Four push buttons and a selector sit recessed in the front of a robot. This part holds them behind the front sheet.

Measure depth from the sheet's outer face, and y and height from the robot's centreline and the opening's centre:
- The sheet is 3 mm thick. Its opening is 240 x 46 mm with round ends.
- The units fit 22.3 mm holes. Heads are 29 mm wide and 11 mm high; the selector's grip stands 16 mm high. No part of them may pass the outer face.
- Fixing nuts are 26 mm across flats and 5 mm thick.
- A shelf lies 58 mm below the centre, with M4 threads at depth 42, y = -122 and y = 53.

Fingers press with up to 15 N. Indoors, 200 needed each year.

A deep tray with five holes and two feet would need a costly mould, and 200 a year do not justify one. It is printed in PA12 powder, face up, in one piece.

The recess is 240 x 46 mm, like the opening, and its floor lies 16 mm behind the outer face. So the selector's grip ends flush. Floor and rim are 3 mm thick, and the rim stops 0.3 mm behind the sheet. The buttons stand at y = -95, -55, -15 and 25, which leaves 11 mm between heads; the selector stands apart at 80.

Two uprights, 14 x 8 mm, drop to feet 8 mm thick over the shelf's threads, each held by an M4 x 12 screw.

The feet bear the most. A 15 N push at the selector puts 17 N on the nearer one, 54 mm up: 0.93 N m, or 6 MPa in a 14 x 8 mm section. PA12 yields at about 45 MPa. A foot 4 mm thick would bear 26 MPa, and a push beyond some 25 N would overload it.

Such a thin foot would also be too limp. With a modulus of 1,700 MPa and 20 mm free between screw head and upright, the same 15 N would tilt the upright by 0.15 rad, and the selector would sink over 8 mm. At 8 mm thick the foot lets it sink about 1 mm, and the upright's own bending adds under 1 mm.

CAD program (build123d, mm):

```python
"""Button bezel, where it sits in the robot.

x points forward from the robot's middle, with the sheet's outer face at 1050; z is the height above the ground,
with the opening's centre at 240.
"""

from build123d import *

LENGTH = 2100
END_X = LENGTH / 2
COVER_T = 3
STRIP_Z = 181
PANEL_Z, PANEL_W, PANEL_H, PANEL_DEEP = 240, 240, 46, 16
BUTTON_YS, SELECTOR_Y = (-95, -55, -15, 25), 80
BUTTON_HOLE = 22.3  # IEC 60947-5-1
FRAME_TOP = STRIP_Z - COVER_T
SHELF_T = 4
SHELF_TOP = FRAME_TOP + SHELF_T
PANEL_FEET = [(1008, -122), (1008, 53)]
CLEAR = {3: 3.4, 4: 4.5, 5: 5.5, 6: 6.6, 8: 9, 10: 11, 12: 13.5}
HIGH = (Align.CENTER, Align.CENTER, Align.MAX)
FROM_X = Rot(0, 90, 0)


def at(points, z=0, turn=Location()):
    """Places at one height, each turned alike."""
    return [Pos(x, y, z) * turn for x, y in points]


def block(x0, x1, y0, y1, z0, z1, mode=Mode.ADD):
    with Locations(((x0 + x1) / 2, (y0 + y1) / 2, (z0 + z1) / 2)):
        Box(abs(x1 - x0), abs(y1 - y0), abs(z1 - z0), mode=mode)


def bore(places, d, depth):
    with Locations(*places):
        Cylinder(d / 2, depth, align=HIGH, mode=Mode.SUBTRACT)


BUTTONS = [Pos(END_X - PANEL_DEEP, y, PANEL_Z) * FROM_X for y in (*BUTTON_YS, SELECTOR_Y)]
BEZEL_WALL = 3
FOOT_T = 8  # at 4, a push of 15 N would sink the selector by over 8

x0, x1 = END_X - PANEL_DEEP - BEZEL_WALL, END_X - COVER_T - 0.3
with BuildPart() as bezel:
    with BuildSketch(Plane.YZ.offset(x0)):
        with Locations((0, PANEL_Z)):
            SlotOverall(PANEL_W + 2 * BEZEL_WALL, PANEL_H + 2 * BEZEL_WALL)
    extrude(amount=x1 - x0)
    for x, y in PANEL_FEET:
        block(x - 7, x0 + 4, y - 7, y + 7, SHELF_TOP, SHELF_TOP + FOOT_T)
        block(x0, x0 + 8, y - 7, y + 7, SHELF_TOP, PANEL_Z)
    with BuildSketch(Plane.YZ.offset(END_X)):
        with Locations((0, PANEL_Z)):
            SlotOverall(PANEL_W, PANEL_H)
    extrude(amount=-PANEL_DEEP, mode=Mode.SUBTRACT)
    bore(BUTTONS, BUTTON_HOLE, BEZEL_WALL)
    bore(at(PANEL_FEET, SHELF_TOP + FOOT_T), CLEAR[4], FOOT_T)

result = bezel.part
```
